The lower flank of a driverless truck closes the space under its deck and carries the side bumper. One design should fit both sides. Points are (back, up) in mm from the truck's datum at floor level.
- Joins the edge of a 12.7 mm steel deck, top at 280; a bulkhead at 700.5 back; a cross wall at 450 to 459.5 back.
- The front skirt's rounded corner ends at 11 back. The skirt then runs on inside the plate, with M6 nuts at (24, 130) and (24, 252). Its lower edge is at height 30.
- Bumper rail, M6 screws from inside: 70, 330 and 620 back, height 54. Its lead passes at (400, 54), in an 11 mm bush. A knock gives 1 kN sideways at one screw.
- Docking sensor, left only: M5 at (480, 230) and (560, 230), lead at (520, 230), 11 mm.
- 200 a year.

A rectangle of 9.53 mm S355, laser cut, is all that the flank needs: 689.5 mm long and 250 mm high. It starts where the skirt's corner runs out, so it lies flat on the skirt's end, and its lower edge is level with the skirt's.

Deck, bulkhead and cross wall are welded to it, which leaves the front part of the lower edge the least supported. A 1 kN knock at the first rail screw acts 213 mm below the deck. With 300 mm of plate helping, that is 213 N·m over 4,540 mm³, or 47 MPa.

All holes go straight through and none is countersunk, so the same plate serves the other side with its other face outward. The docking sensor's holes then stay unused on the right. Screw holes are 6.6 and 5.5 mm, those for the leads 11 mm. There is also one M10 thread at (206, 219).

The model, in build123d:

```python
"""Side plate."""

import math
from build123d import *

T10 = 9.53
BACK = 710
SILL, DECK = 30, 280
BULKHEAD = BACK - T10
SKIRT_SCREWS = [(24, 130), (24, 252)]
RAIL_Z = 54
RAIL_SCREWS, RAIL_PORT = [(y, RAIL_Z) for y in (70, 330, 620)], (400, RAIL_Z)
SPARE_THREAD = (206, 219)  # closed by a button head
DOCK, DOCK_SCREWS = (520, 230), [(480, 230), (560, 230)]
CUT = Mode.SUBTRACT


def outline(points):
    """A flat face through corners (x, y) or (x, y, radius)."""
    corners, arcs = [Vector(*p[:2]) for p in points], []
    for k, (corner, point) in enumerate(zip(corners, points)):
        a, b = (corners[k - 1] - corner).normalized(), (corners[(k + 1) % len(corners)] - corner).normalized()
        radius, half = (*point, 0)[2], math.radians(a.get_angle(b)) / 2
        leg = radius / math.tan(half)
        arcs.append((corner + a * leg, corner + (a + b).normalized() * (radius / math.sin(half) - radius), corner + b * leg) if radius else (corner,))
    edges = []
    for arc, after in zip(arcs, arcs[1:] + arcs[:1]):
        if len(arc) > 1:
            edges.append(Edge.make_three_point_arc(*arc))
        if (after[0] - arc[-1]).length > 1e-5:
            edges.append(Edge.make_line(arc[-1], after[0]))
    face = Face(Wire(edges))
    return face if face.normal_at().Z > 0 else -face


def oblong(x0, x1, y0, y1, radius=0):
    return outline([(x0, y0, radius), (x1, y0, radius), (x1, y1, radius), (x0, y1, radius)])


def holes(diameter, points):
    """Round holes in the open sketch. A hole of a thread's own size is tapped."""
    with Locations(*points):
        Circle(diameter / 2, mode=CUT)


with BuildPart() as plate:
    with BuildSketch():
        add(oblong(11, BULKHEAD, SILL, DECK))
        holes(6.6, SKIRT_SCREWS + RAIL_SCREWS)
        holes(5.5, DOCK_SCREWS)
        holes(11, [RAIL_PORT, DOCK])
        holes(10, [SPARE_THREAD])
    extrude(amount=T10)

result = plate.part
```
